Two gears in a small actuator use the same wheel, each fixed on its own pinion.

- Both pinions have a toothed stub, 2.835 mm across on one and 2.84 mm on the other, 0.9 mm long under a 3.2 mm shoulder. The stub enters the wheel from above and must stand out below it by about 0.1 mm.
- The wheel is driven by a pinion of 8 teeth, module 0.3, 20 degrees, profile shift +0.4. The centres are 6.35 mm apart, and the reduction is 4.3 to 4.5.
- It turns in a round space 11.2 mm across.
- At stall the slower wheel passes 35 mN m, at up to 840 rpm. The faster one passes 9 mN m, at up to 3,700 rpm. Both reverse.
- Demand is 200,000 a year.

The reduction asks for 35 teeth. Unshifted, the wheel would be 11.1 mm across and would nearly touch the walls. A shift of -0.75 brings the tip to 10.65 mm and leaves 0.27 mm all round. With the pinion's +0.4 it also draws the pair together to suit the 6.35 mm centres. The teeth are 0.04 mm thinner than theory, for backlash.

The slower wheel's teeth carry 35 mN m / 5.17 mm, about 7 N. Over 0.8 mm of face that is modest for brass, which cuts fast from bar, and this matters at 200,000 a year. The wheel is turned, reamed and then hobbed.

The bore is 2.8 mm, so either stub grips by 0.035 or 0.04 mm. A 0.1 mm lead-in on the upper side starts the stub. With a thickness of 0.8 mm, the stub stands out by the 0.1 mm asked for.

The part in CadQuery (millimetres):

```python
"""Fast wheel. The wheel of gears 1 and 2."""

from math import acos, cos, degrees, pi, radians, sin, tan
import cadquery as cq

MODULE, PRESSURE_ANGLE = 0.3, 20
WHEEL_TEETH = (35, -0.75, 10.65, 0.04)
BREAK = 0.1


def tip_d(teeth):
    return teeth[2]


def polar(radius, turn):
    return radius * cos(radians(turn)), radius * sin(radians(turn))


def gear_outline(teeth):
    """Involute teeth, the first centred on +x. They run a little past the tip circle, which the blank sets."""
    count, shift, tip, thinning = teeth
    angle = radians(PRESSURE_ANGLE)
    pitch_r, root_r, end_r = MODULE * count / 2, MODULE * (count / 2 - 1.25 + shift), tip / 2 + MODULE / 20
    thickness = MODULE * (pi / 2 + 2 * shift * tan(angle)) - thinning

    def flank(r):
        roll = acos(min(pitch_r * cos(angle) / r, 1))
        return degrees(thickness / (2 * pitch_r) + tan(angle) - angle - tan(roll) + roll)

    radii = [root_r + (end_r - root_r) * k / 5 for k in range(6)]
    outline = cq.Workplane("XY")
    for turn in (360 * k / count for k in range(count)):
        rising, falling = ([polar(r, turn + side * flank(r)) for r in radii] for side in (-1, 1))
        outline = (
            outline.spline(rising)
            .lineTo(*falling[-1])
            .spline(falling[::-1])
            .threePointArc(polar(root_r, turn + 180 / count), polar(root_r, turn + 360 / count - flank(root_r)))
        )
    return outline.close()


def turned(profile):
    """A solid of revolution about z from (radius, height) corners."""
    return cq.Workplane("XZ").polyline(profile).close().revolve(360, (0, 0, 0), (0, 1, 0))


def ring_profile(bore_d, outer_d, length, lead_in=BREAK):
    """A plain ring with a lead-in at the top of its bore."""
    r = bore_d / 2
    return [(r, 0), (outer_d / 2, 0), (outer_d / 2, length), (r + lead_in, length), (r, length - lead_in)]


def toothed(profile, teeth):
    return turned(profile).intersect(gear_outline(teeth).extrude(max(z for _, z in profile)))


gear = dict(face=0.8, seat=2.8)

result = toothed(ring_profile(gear["seat"], tip_d(WHEEL_TEETH), gear["face"]), WHEEL_TEETH)
```
